- A child opens this door by hand, without tools, to take out the battery of a toy quadcopter. Shut, it also keeps the battery from sliding back.
- Datum: body centre, y to the nose, z up from the shells' seam. Sizes in mm.
- Tail's outer edge, round the opening: at y −41, 39.5 wide at its top (z −9.5), 36 at its foot (z −31), corners 3.
- Hinge: a 1.5 × 14 pin along x at y −34, z −33.1, held in a 7 wide knuckle under the body. The door opens 100°.
- Catch: a rib 2.4 wide under the tail's roof, underside z −12.4, front end at y −31.
- Battery: 16 g, 25.5 wide, z −30 to −21; its rear end must stay ahead of y −31.6.
- The battery's pull tab, a film 8 wide centred on x 0, runs back from its top at z −21.5 to y −44, where the shut door folds its last 7.5 down. It needs a free way there.
- A connector, 14 × 6.4 × 3.6, is stowed crosswise at y −37, z −19.5.
- 100,000 a year.

Hinge, latch and battery stop all go into one ABS moulding, so that only the pin is added. The door is a shallow cup with a 0.9 wall that carries on the tail's outline, 0.2 behind it.

The latch is a tongue 5 wide that thins from 1.7 to 1.2. Its 0.8 barb rides over the front end of the catch rib, which bends it by about 1.1, because the door's swing lifts the barb further. Over a free length of about 12 that strains the ABS by 1.5 × 1.45 × 1.1 / 12² = 1.7%. That is a lot for a latch used again and again, so it is to be tested. A window behind the barb lets the mould form it without a slide.

Two posts reach forward to y −31.6 and stop the battery. They pass below the stowed connector and are hollow from outside, so they do not sink. Ribs join them to the two hinge ears, which straddle the knuckle. A heel on each ear meets the belly at 100° and stops the swing.

CAD program (CadQuery, mm):

```python
"""Battery door."""

import math
import cadquery as cq

WALL, DRAFT, PLAY = 0.9, 0.6, 0.15
TAIL_Y, KEEL_Z, TAIL_TOP = -41, -31, -9.5
KEEL_W, KEEL_FOOT_W, KEEL_R = 39.5, 36, 3
BAY_Y = (-27, 12.6)
BAY_L = 44.2
STOP_X, STOP_W, STOP_Z = 8.4, 7.6, (-25.3, -21.7)  # two flat-ended posts on the door
RISE = math.tan(math.radians(DRAFT))
DOOR_Y, DOOR_GAP, DOOR_EDGE, DOOR_SWING = -45.5, 0.2, 2.8, 100
HINGE_Y, PIN_D, PIN_L, KNUCKLE_W, EAR_W, EAR_R, EAR_NECK, HEEL = -34, 1.5, 14, 7, 3.5, 1.8, 3, 2.2
CATCH_Y = -31
CATCH_Z = -12.4
BRACE_Y, BRACE_L, BRACE_ANGLE = -42.4, 9.8, 26
TONGUE_W = 5
TONGUE_T = (1.7, 1.2)
BARB = 0.8
BARB_L = 2.2


def keel_z(y):
    """The keel's underside, which rises toward the nose by the draft of the bay."""
    return KEEL_Z + (y - TAIL_Y) * RISE


def keel_section(wall=0):
    top, foot = TAIL_TOP - wall, KEEL_Z + wall
    wide, narrow = KEEL_W / 2 - wall, KEEL_FOOT_W / 2 - wall
    return (
        cq.Sketch()
        .polygon([(-narrow, foot), (narrow, foot), (wide, top), (-wide, top), (-narrow, foot)])
        .vertices()
        .fillet(KEEL_R - wall)
    )


HINGE_Z = keel_z(HINGE_Y + HEEL) - EAR_R * math.sin(math.radians(DOOR_SWING)) + HEEL * math.cos(math.radians(DOOR_SWING))


def fin(width, z0, z1, y0, y1):
    """A rib along Y from y0, drafted toward y1."""
    return cq.Workplane("ZX", origin=(0, y0, (z0 + z1) / 2)).rect(z1 - z0, width).extrude(y1 - y0, taper=DRAFT)


def door_cup(wall=0):
    return (
        cq.Workplane("XZ", origin=(0, TAIL_Y - DOOR_GAP, 0))
        .placeSketch(keel_section(wall))
        .extrude(TAIL_Y - DOOR_GAP - DOOR_Y - wall, taper=1)
        .faces("<Y")
        .edges()
        .fillet(DOOR_EDGE - wall)
    )


TONGUE_Z = CATCH_Z - 0.1


def side_profile(points, width, y0, y1):
    """An outline in YZ, width thick at y0 and drafted toward y1."""
    return (
        cq.Workplane("YZ", origin=(-width, 0, 0))
        .polyline(points)
        .close()
        .extrude(2 * width)
        .intersect(fin(width, KEEL_Z - 10, 0, y0, y1))
    )


def nail_slot():
    """The window through the door behind the barb."""
    return fin(TONGUE_W + 0.6, TONGUE_Z - 0.15, TONGUE_Z + BARB + 0.3, DOOR_Y - 0.1, CATCH_Y + PLAY + 0.4)


def cell_stops(wall=0):
    """The door's two posts, wall deep; they are cored from outside."""
    start = DOOR_Y - 0.1 if wall else DOOR_Y + WALL / 2
    stop = fin(STOP_W - 2 * wall, STOP_Z[0] + wall, STOP_Z[1] - wall, start, BAY_Y[1] - BAY_L - wall)
    return stop.translate((-STOP_X, 0, 0)).union(stop.translate((STOP_X, 0, 0)))


def make_battery_door():
    rim, root, nose = TAIL_Y - DOOR_GAP, DOOR_Y + WALL / 2, CATCH_Y + PLAY + BARB_L

    # its heel stops the door against the keel
    ear = side_profile(
        [
            (HINGE_Y + EAR_R, HINGE_Z - HEEL),
            (HINGE_Y + EAR_R, HINGE_Z + EAR_R),
            (rim, HINGE_Z + EAR_R + 0.1),
            (rim, KEEL_Z + 2),
            (rim - EAR_NECK, KEEL_Z + 2),
            (rim - EAR_NECK, HINGE_Z + 0.5),
            (rim, HINGE_Z - HEEL - 0.15),
        ],
        EAR_W,
        rim - EAR_NECK,
        HINGE_Y + 2 * EAR_R,
    )
    ear = ear.edges(cq.selectors.NearestToPointSelector((0, HINGE_Y + EAR_R, HINGE_Z + EAR_R))).fillet(EAR_R - 0.1)
    ear_x = (KNUCKLE_W + EAR_W + 0.4) / 2

    # the latch: its barb rides over the catch both ways
    tongue = side_profile(
        [
            (root, TONGUE_Z - 0.15 - TONGUE_T[0]),
            (nose, TONGUE_Z - TONGUE_T[1]),
            (nose, TONGUE_Z - 0.1),
            (CATCH_Y + PLAY + 0.9, TONGUE_Z + BARB),
            (CATCH_Y + PLAY + 0.4, TONGUE_Z + BARB),
            (CATCH_Y + PLAY - 0.1, TONGUE_Z),
            (root, TONGUE_Z - 0.15),
        ],
        TONGUE_W,
        root,
        nose + 1,
    )

    # from the ears up to the posts, and from there to the tongue's root
    rib = fin(2 * WALL, KEEL_Z, STOP_Z[0] + WALL / 2, DOOR_Y, rim)
    rib_x = (KNUCKLE_W + EAR_W + 1.2) / 2
    ribs = rib.translate((-rib_x, 0, 0)).union(rib.translate((rib_x, 0, 0)))
    for side in (1, -1):
        ribs = ribs.union(
            fin(WALL + 0.1, -BRACE_L, 0, DOOR_Y, BRACE_Y)
            .rotate((0, 0, 0), (0, 1, 0), -side * BRACE_ANGLE)
            .translate((side * (TONGUE_W / 2 - WALL), 0, TONGUE_Z - WALL))
        )
    ribs = ribs.intersect(door_cup(WALL / 2))

    pin_hole = (
        cq.Workplane("YZ", origin=(-(PIN_L + 2) / 2, HINGE_Y, HINGE_Z))
        .circle(PIN_D / 2 + 0.1)
        .extrude(PIN_L + 2)
    )

    return (
        door_cup()
        .union(ear.translate((-ear_x, 0, 0)))
        .union(ear.translate((ear_x, 0, 0)))
        .cut(door_cup(WALL))
        .cut(nail_slot())
        .union(tongue)
        .union(cell_stops())
        .union(ribs)
        .cut(cell_stops(WALL))
        .cut(pin_hole)
    )


result = make_battery_door()
```
